Inside the plastic terminal box of a pump motor, a start capacitor has to be fixed to an end wall.

- Capacitor: plastic can, 40 mm in diameter, 70 mm long, 90 g, with an M8 stud 12 mm long at one end and its leads at the other. It lies along the wall.
- Wall: 2.5 mm plastic, with two holes for M4 nylon screws from outside, 38 mm apart and 8 mm above the capacitor's centre line. Nobody can hold a nut behind them.
- Room: 50 mm either side of the middle of the two holes, or 59 mm where it is more than 16 mm off the wall, but on the left, seen from inside the box, a cable gland leaves only 50 mm throughout; 50 mm out from the wall; for the fixing, 18 mm above and below the capacitor's centre line.
- Constant motor vibration; damp rooms.
- 3,000 a year.

An L of 1.5 mm DC01 sheet does this with one bend, cut by laser and zinc plated against damp. The long leg lies on the wall. It has two 5.4 mm holes for clinch nuts, pressed in beforehand, so the screws can be driven from outside with no hand behind the wall.

The short leg is on the right, away from the cable gland, as the stud's end comes 56 mm from the middle. It stands 37 mm out and takes the capacitor's stud in an 8.5 mm hole, 27 mm from the wall. The can's radius is 20 mm, so it clears the sheet by 5.5 mm and doesn't touch the clinch nuts. Above the stud hole enough metal is left for the whole M8 nut to bear on.

The bracket is 32 mm wide, which gives the bend stiffness against vibration and still fits the height. The long leg reaches 27 mm past the middle on the free side, 8 mm beyond the nut's centre.

CAD program (OpenSCAD, mm):

```openscad
// Capacitor bracket, drawn with the wall lying flat at z = 0: z points out from the wall into the box,
// y up and x to the right, seen from inside. The origin is on the wall, level with the capacitor's centre line and sideways midway between the screws.
// CAPACITOR_UP and the heights in CAPACITOR_SCREWS count from the underside of the box.

$fn = 96;
eps = 0.01;

BEND_R = 1.5;
CAPACITOR_SCREWS = [[-19, 31], [19, 31]];
CAPACITOR_UP = 23;
CAPACITOR_IN = 27;
BRACKET_T = 1.5;
BRACKET_W = 32;
BRACKET_TAIL = 27;
BRACKET_REACH = 44;
BRACKET_LEG = 37;
CLINCH_HOLE = 5.4;
STUD_HOLE = 8.5;
BRACKET_NUTS = [for (s = CAPACITOR_SCREWS) [s[0], s[1] - CAPACITOR_UP]];

leg = BRACKET_REACH + BRACKET_T / 2;

function arc(c, r, from, to, n = $fn / 4) =
    [for (i = [0:n]) let (a = from + (to - from) * i / n) c + r * [cos(a), sin(a)]];

module profile() {
    bend = [BRACKET_REACH - BEND_R, BRACKET_T + BEND_R];
    polygon(concat(
        [[-BRACKET_TAIL, 0]],
        arc(bend, BEND_R + BRACKET_T, -90, 0),
        [[BRACKET_REACH + BRACKET_T, BRACKET_LEG], [BRACKET_REACH, BRACKET_LEG]],
        arc(bend, BEND_R, 0, -90),
        [[-BRACKET_TAIL, BRACKET_T]]
    ));
}

difference() {
    rotate([90, 0, 0])
        linear_extrude(BRACKET_W, center = true)
            profile();
    for (p = BRACKET_NUTS)
        translate([p[0], p[1], -eps])
            cylinder(d = CLINCH_HOLE, h = BRACKET_T + 2 * eps);
    translate([leg, 0, CAPACITOR_IN])
        rotate([0, 90, 0])
            cylinder(d = STUD_HOLE, h = BRACKET_T + 2 * eps, center = true);
}
```
